Behind a switch unit's contacts, three copper straps stay live whenever the unit is on its duct. This part keeps fingers off them and holds them down. We make 3,000 units a year, with one in each.

Heights are from the top of the block it rests on, 40 mm long and 148 mm wide. Lengths are from that block's centre line, where the plug-in stabs hang from the straps. The straps are 12 mm wide at 56 mm pitch, with tops at 1 mm. Rivet heads rise 1.8 mm more, 4.5 mm either side of the centre line. The straps end 16 mm past it. Toward the switch they cross an open gap, from 20 to 45 mm, and enter a hood at 44.5 mm.

The floor lies 19.5 mm below. A finger can come in beside the hood. Two M4 screws pass down midway between the straps. Plugging in pushes each strap up with 2 × 25 N × tan(30° + 17°), about 54 N.

Two duties shape this part: covering live copper, and stopping three straps from lifting as the stabs spread over their bars.

It is a phenolic plate 9 mm thick, reaching to within 1 mm of the hood. Grooves underneath, 12.8 mm wide and 1.4 mm deep, leave 0.4 mm over each strap, so the strap soon meets the plate. Deeper pockets clear the rivet heads.

The outer straps push 28 mm outside the screws. Counting only the 40 mm over the block, less the 5 mm screw hole, the stress is 54 × 28/472, about 3 MPa.

Where the straps cross the gap, a skirt hangs 10 mm down on each side. It leaves 9.5 mm above the floor, too little for a 12 mm test finger.

Compression moulding suits phenolic at 3,000 a year, and one core forms grooves and pockets together. Phenolic insulates and does not melt. Draft is 1°.

The part in build123d (millimetres):

```python
"""Strap guard. Keeps fingers off the line straps from the hood to the stabs, and takes the stabs' push."""

from math import radians, tan
from build123d import *

PLAY = 0.4
SET_HOLE = 5
PITCH = 56
POLES = (-PITCH, 0, PITCH)
BETWEEN = (-PITCH / 2, PITCH / 2)
BLOCK_W = 148
ROOF = 4
DRAFT = 1
HOOD_X = 223
HOOD_L = 37
STAB_X = 286
STAB_BLOCK_L = 40
GUARD_H, GUARD_W, SKIRT_T, SKIRT_H = 9, 131, 2.5, 10  # over the straps, which stay live
BAR_W = 12
BAR_T = 2.5
BAR_SINK = 1.5
BAR_WAY_W, BAR_WAY_H = BAR_W + 2 * PLAY, BAR_T - BAR_SINK + PLAY
STRAP_END = STAB_X + 16
RIVET_PITCH = 9
UP = (Align.CENTER, Align.CENTER, Align.MIN)
RIGHT = (Align.MIN, Align.CENTER)


def row(x, ys=POLES, z=0):
    return [(x, y, z) for y in ys]


def screw_holes(x, depth, d=SET_HOLE):
    """Two holes between the poles, cored from below."""
    with BuildPart() as cores, Locations(row(x, BETWEEN)):
        Cone(d / 2 + depth * tan(radians(DRAFT)), d / 2, depth, align=UP)
    return cores.part


start, end = HOOD_X + HOOD_L / 2 + 1 - STAB_X, STRAP_END - STAB_X + 2 * PLAY
with BuildPart() as guard:
    with BuildSketch():
        RectangleRounded(STAB_BLOCK_L, BLOCK_W, 1.5)
        with Locations((start, 0)):
            Rectangle(-start, GUARD_W, align=RIGHT)
    extrude(amount=GUARD_H, taper=DRAFT)
    with BuildSketch(-Plane.XY), Locations((start, 0)), GridLocations(0, GUARD_W - SKIRT_T, 1, 2):
        Rectangle(-start - STAB_BLOCK_L / 2 - 1, SKIRT_T, align=RIGHT)
    extrude(amount=SKIRT_H, taper=DRAFT)
    with Locations(row((start + end) / 2)):
        Box(end - start, BAR_WAY_W, BAR_WAY_H, align=UP, mode=Mode.SUBTRACT)
    with BuildSketch(), Locations(row(0)):  # for the rivets' heads
        SlotCenterToCenter(RIVET_PITCH, 8)
    extrude(amount=GUARD_H - ROOF, taper=DRAFT, mode=Mode.SUBTRACT)
    add(screw_holes(0, GUARD_H), mode=Mode.SUBTRACT)

result = guard.part
```
